A three-phase, 50 Hz transformer has a three-legged magnetic core. This part is one outer leg, which joins a lower and an upper yoke. Datum: where the centre lines of leg and lower yoke cross.

- The upper crossing lies 1095 mm above the datum.
- Both yokes have a stepped section. Widths of 180, 170, 160, 140, 120, 100 and 70 reach overall depths of 128, 160, 180, 210, 230, 244 and 260.
- Yoke ends are cut at 45°. In successive layers from the middle outward, alike to front and rear, 8 thick in the widest step, the joint shifts up by 0, +5 and −5 mm. The core's outer corners are cropped by 15.
- The winding round the leg has a bore 206 wide.
- Each turn carries 13.6 V; flux density must stay under 1.65 T.
- Idle loss and hum must be low, at up to 155 °C.
- 600 a year.

The flux runs lengthwise and reverses 100 times a second, so the leg is a stack of thin grain-oriented sheets with the grain upright. They are cut to length on a mitre line and stacked in books.

The section repeats the yokes' seven steps, which add up to 408 cm². With a stacking factor of 0.96, flux density is 13.6 / (4.44 × 50 × 0.0408 × 0.96) = 1.56 T, under the limit. At 180 wide, the leg leaves 13 mm on each side of the winding's bore.

Both ends are mitred at 45°, so the flux turns the corner with little travel across the grain. Each book's mitres are raised by 0, +5 or −5 mm, while the inner edge of the widest sheets stays 915 long. A book is only two sheets of 0.3 mm, or 2 × 0.3 / 0.96 = 0.625 mm. Each sheet that ends at a joint therefore lies against one that runs on past it, and most of its flux steps round the gap there. Only the two middle books share a joint, which makes four sheets out of 832. In the 8 mm layers that the brief gives for the yokes, some 26 sheets would butt at one place, and twice that in the middle. Their flux would have to jump the gap or wander across many sheets, which misses the need for low idle loss and hum.

The leg can't interleave with 8 mm layers. The designers of the yokes and the middle leg are therefore asked to shift their joints every two sheets too, in the same order from the middle outward, 0 first. To front and rear alike, the seven steps hold 102, 26, 16, 24, 16, 11 and 13 books. The outer points are cropped to match the yokes. No hole is punched in the leg, so its full section carries flux.

The part in CadQuery (millimetres):

```python
"""Outer limb."""

import cadquery as cq

CORE_STEPS = ((180, 128), (170, 160), (160, 180), (140, 210), (120, 230), (100, 244), (70, 260))
CORE_W = CORE_STEPS[0][0]
BOOK_T, STEP_LAP = 2 * 0.3 / 0.96, (0, 5, -5)  # two sheets with their stacking factor, so that few butt at one place
WINDOW_H = 915
TIP_CUT = 15  # the sheets' points are cropped at the core's four corners
LIMB_L = WINDOW_H + CORE_W  # between the yokes' centre lines
BOOKS = []  # (half width, inner face, thickness) of each, from the middle outward
for (_, inner), (width, outer) in zip(((0, 0), *CORE_STEPS), CORE_STEPS):
    depth = (outer - inner) / 2
    count = round(depth / BOOK_T)  # whole books in each step
    BOOKS += [(width / 2, inner / 2 + k * depth / count, depth / count) for k in range(count)]


def mitre(h, lap):
    """The joint in a corner of the core, from the window to the cropped point; (x, z) from where the centre lines cross."""
    return (-h, h + lap), (h - (TIP_CUT - lap) / 2, (TIP_CUT + lap) / 2 - h)


def outer_limb_sheet(h, lap):
    foot, head = [[*mitre(h, shift), (h, TIP_CUT - h)] for shift in (lap, -lap)]
    return *foot, *[(x, LIMB_L - z) for x, z in head[::-1]]


books = cq.Workplane("XZ")
for i, (half, face, thick) in enumerate(BOOKS):
    lap = STEP_LAP[i % len(STEP_LAP)]
    book = (
        cq.Workplane("XZ")
        .workplane(offset=face)
        .polyline(outer_limb_sheet(half, lap))
        .close()
        .extrude(thick)
    )
    books.add(book)

core = cq.Workplane("XZ").union(books)  # all in one go, as there are 208

result = core.union(core.mirror("XZ"))
```
